A hydraulic cylinder opens and shuts a small die slide through two toggles, and its rod needs a head that passes the force to both. The rod has a 12 mm shaft and an M10 x 1.25 stud 14 mm long, and pushes with 3.6 kN or pulls with 2.8 kN; taking the rod's shoulder and axis as datum, two 6 mm pins stand 18 mm ahead and 10 mm to each side, and each carries a pair of links whose inner faces are 32.6 mm apart. The head travels about 37 mm between fixed lugs 56 mm apart, with oil and release-agent mist about it, and 40 a year are needed.

Each pin has a link at its top and one at its bottom, 32.6 mm apart. I fill that space with a solid block 32.4 mm high. It keeps the links apart with 0.1 mm of play on each side and supports the pins over its whole height, so they hardly bend.

The block is 32 mm wide, which leaves 12 mm to the lug on each side. Between the M10 thread and each pin hole there are 2 mm of steel.

Along the rod, pulling is the harder case, because only 3 mm of metal lies in front of each hole. Per pin, 1,400 N / (2 x 3 x 32.4) = 7 N/mm² in shear, which is little for 42CrMo4.

The threaded hole is 20 mm deep for a 14 mm stud, so the rod tightens against its shoulder before it reaches the bottom.

The block is milled, and both pin holes are reamed so that the two toggles move alike.

The model, in build123d:

```python
"""Core rod yoke. The origin lies midway between the two pins, at half the head's height; x points back along the rod, whose shoulder seats at x = 18."""

from functools import cache
from types import SimpleNamespace as Sizes
from build123d import *

RIGHT = (1, 0, 0)
LEFT = (-1, 0, 0)
UP = (0, 0, 1)
FLOOR = Location()


def span(size):
    """A size is (from, to), or a width about zero."""
    return tuple(sorted(size)) if isinstance(size, tuple) else (-size / 2, size / 2)


def both(value):
    return (-value, value)


def grid(xs, ys, zs):
    """Every combination of the coordinates; each is one number or several."""
    xs, ys, zs = [(v,) if isinstance(v, (int, float)) else v for v in (xs, ys, zs)]
    return [(x, y, z) for x in xs for y in ys for z in zs]


def facing(point, way):
    """A place whose z points along way; its y points up where it can."""
    across = Vector(UP).cross(Vector(way))
    return Plane(point, x_dir=across if across.length > 0.01 else RIGHT, z_dir=way).location


def spots(frame, points, way=UP):
    return [frame * facing(p, way) for p in (points if isinstance(points, list) else [points])]


def block(x, y, z, radius=0, along=Axis.Z, mode=Mode.ADD):
    """A box between limits; radius rounds the edges that run along one axis."""
    (x0, x1), (y0, y1), (z0, z1) = span(x), span(y), span(z)
    solid = Solid.make_box(x1 - x0, y1 - y0, z1 - z0, Plane((x0, y0, z0)))
    add(solid.fillet(radius, solid.edges().filter_by(along)) if radius else solid, mode=mode)


def boss(d, points, way, length, mode=Mode.ADD):
    with Locations(*spots(FLOOR, points, way)):
        Cylinder(d / 2, length, align=(Align.CENTER, Align.CENTER, Align.MIN), mode=mode)


def drill(d, points, way, depth):
    boss(d, points, way, depth, Mode.SUBTRACT)


DIE = 63.5
GUIDE_Y = 150
END_PLAY = 0.2
CORE = Sizes(link=32, line=38, yoke=10, pin=10, lug=10, eye=10, groove=8, small=6, small_groove=5, leaf=8, thin=5, face=DIE / 2, die=66, nose=90, neck=159, front=180,
             start=GUIDE_Y, end=278, inside=52, outside=70, tail=25, screw=10, rod=12, thread=10, pitch=1.25, stud=14, gland=24, square=40, ties=28.3, tie=5, length=120, ring=172, bridge=18, strap=12, strap_at=21)


def fork(size):
    """Half the height of the head."""
    return 2 * size.leaf + END_PLAY


def rod_yoke(size):
    block((-size.small, 3 * size.small), 2 * (size.yoke + size.small), 2 * fork(size), size.small / 2)
    drill(size.small, grid(0, both(size.yoke), -DIE / 2), UP, DIE)
    drill(size.thread, (3 * size.small, 0, 0), LEFT, size.stud + 6)


@cache
def make_core_rod_yoke():
    with BuildPart() as piece:
        rod_yoke(CORE)
    return piece.part


result = make_core_rod_yoke()
```
